A fork's cross beam is a welded steel tube, 130 x 100 mm with 5 mm walls and 10 mm outer corners. At each end an arm is joined to it by two 15 mm cheek plates on the 100 mm faces. The tube's thin walls can't hold the screws. Design the piece that does, and that closes the end. Distances are from the tube's end.

1. Per cheek, six M10 x 40 screws go 23, 57 and 91 mm inside, 22 mm either side of the middle.
2. Per cheek, two dowels, 12 x 40 mm, go 12 and 96 mm inside, on the middle line. Each carries up to 9.5 kN.
3. The cheeks run on to 76 mm outside the tube. The arm, 60 mm deep, stands on the beam's front there, from 16 to 76 mm out.
4. A weld bead runs inside the tube, in the middle of one 130 mm wall. The bore varies from tube to tube.
5. The number needed is 120 a year.

One block fills both places: a spigot inside the tube and a solid head outside it. At 120 a year it is milled from 6061-T6, which also allows each spigot to be cut to the tube it goes into.

Only the two faces under the cheeks need to fit. They have 0.1 mm of play, so the screws don't pull the tube's walls in. The other two stand 1.5 mm clear, and each has a groove 3 mm deep for the weld bead, whichever way round the tube comes.

The spigot is 108 mm long, to reach past the last dowel. A pocket lightens it but leaves 22.9 mm of wall under the cheeks. After cheek and tube, a 40 mm screw has 20 mm of thread, twice its diameter. A dowel bears on the same length: 9,500 / (12 x 19.9) = 40 MPa.

The head has the tube's outline and is 78 mm long. It backs the cheeks and gives the arm a seat.

The part in OpenSCAD (millimetres):

```openscad
// Beam end. A black block whose spigot fills the tube where the cheeks are screwed on.
// Drawn in its place on the beam: y runs along the beam from its middle, with the tube's end at y = 487, and z runs to the front, with the tube's back at z = 105.5.

$fn = 96;
eps = 0.01;

FLANGE_Z = 70;
FLANGE_T = 20;
PAD_T = 15.5;
BEAM_W = 130;
BEAM_D = 100;
BEAM_WALL = 5;
BEAM_R = 10;
BEAM_HALF = 487;
END_L = 78;
SPIGOT_L = 108;
BEAM_Z = FLANGE_Z + FLANGE_T + PAD_T;
BEAM_SCREWS = [for (y = [396, 430, 464], z = [28, 72]) [y, BEAM_Z + z]];
BEAM_DOWELS = [for (y = [391, 475]) [y, BEAM_Z + BEAM_D / 2]];
BEAM_DOWEL = 12;  // each takes 9.5 kN with the fork level
// a side: the two screwed faces are milled to suit the measured tube, the others stand clear of it and of its seam
SPIGOT_FIT = 0.1;
SPIGOT_ROOM = 1.5;
SEAM_RELIEF = [11, 3];

half_w = BEAM_W / 2 - BEAM_WALL - SPIGOT_FIT;
half_d = BEAM_D / 2 - BEAM_WALL - SPIGOT_ROOM;
seam_r = SEAM_RELIEF[0];
seam_depth = SEAM_RELIEF[1];
end_chamfer = 3;
spigot_chamfer = 1;

module rounded_rectangle(w, d, r) {
    offset(r = r) square([w - 2 * r, d - 2 * r], center = true);
}

// A rounded bar along z, chamfered around its top.
module bar(w, d, r, l, c) {
    hull() {
        linear_extrude(l - c) rounded_rectangle(w, d, r);
        linear_extrude(l) rounded_rectangle(w - 2 * c, d - 2 * c, r - c);
    }
}

// Stands a part on the beam's axis at y, with its z along the beam: outward for dir = 1, inward for dir = -1.
module on_beam(y, dir = 1) {
    translate([0, y, BEAM_Z + BEAM_D / 2]) rotate([-90 * dir, 0, 0]) children();
}

module spigot() {
    difference() {
        translate([0, 0, -eps])
            bar(2 * half_w, 2 * half_d, BEAM_R, SPIGOT_L + eps, spigot_chamfer);
        for (s = [-1, 1])
            translate([0, s * (half_d + seam_r - seam_depth), 0]) {
                translate([0, 0, -1]) cylinder(h = SPIGOT_L + 2, r = seam_r);
                translate([0, 0, SPIGOT_L - spigot_chamfer])
                    cylinder(h = spigot_chamfer + eps, r1 = seam_r, r2 = seam_r + spigot_chamfer + eps);
            }
    }
}

// Holes into both screwed faces of the spigot, at each (y, z).
module bore_across_beam(points, d, depth) {
    for (s = [-1, 1], p = points)
        translate([s * half_w, p[0], p[1]])
            rotate([0, -90 * s, 0])
                translate([0, 0, -eps]) cylinder(h = depth + eps, d = d);
}

difference() {
    union() {
        on_beam(BEAM_HALF) bar(BEAM_W, BEAM_D, BEAM_R, END_L, end_chamfer);
        on_beam(BEAM_HALF, -1) spigot();
    }
    on_beam(BEAM_HALF - SPIGOT_L - eps)
        linear_extrude(104 + eps) rounded_rectangle(BEAM_W - 56, BEAM_D - 30, 16);
    bore_across_beam(BEAM_SCREWS, 10, 28);
    bore_across_beam(BEAM_DOWELS, BEAM_DOWEL, 28);
}
```
